A steel piston squeezes springs inside a long tube. This ring keeps the piston's steel from rubbing on the tube.

- Tube: 203.2 mm inside, drawn steel, with the roundness of bought tube.
- Piston: a shoulder 200.2 mm across, and above it a rim 12 mm high that is turned to suit the ring. The rim's top is open.
- Stroke 304 mm, up to 0.36 m/s, many times an hour.
- Side load is small, because the rod is guided at the other end.
- It must not jam where the tube is tight, nor come off the piston.
- Little grease, no service for years.
- We need 120 a year.

Since the tube isn't machined, a close fit would jam. I give the ring 201.4 mm outside, 1.8 mm less than the tube, which is acceptable because it only has to keep the piston off the wall. It still stands 0.6 mm proud of the piston's 200.2 mm shoulder, and that is the wear allowance before steel touches steel.

Phosphor bronze runs on a drawn steel wall with little grease. The ring is 12 mm high, the whole of the piston's rim, and about 5 mm thick.

It is held by a press fit alone. The bore is 191.12 mm for a rim turned to 191.2 mm, and stretching by 0.08 mm puts about 46 MPa into the bronze (0.08 / 191 × 110,000). Only the ring's own light friction pushes it toward the open top, and the press fit holds against that.

It is turned from cast bronze tube, since a solid blank would be nearly all chips.

The model, in FreeCAD:

```python
"""Guide ring."""

import FreeCAD as App
import Part
from FreeCAD import Vector

LEAD_IN = 1
TIGHT = 0.04
BARREL_D = 215.9
BARREL_WALL = 6.35
BARREL_ID = BARREL_D - 2 * BARREL_WALL
PISTON_T = 16

height = PISTON_T - 4
outside = Part.makeCylinder((BARREL_ID - 1.8) / 2, height)
inside = Part.makeCylinder((BARREL_ID - 12 - 2 * TIGHT) / 2, height)
blank = outside.cut(inside)

# Chamfer the inner and outer rims at both ends
rims = [e for e in blank.Edges if isinstance(e.Curve, Part.Circle)]
result = blank.makeChamfer(LEAD_IN, rims)
Part.show(result)
```
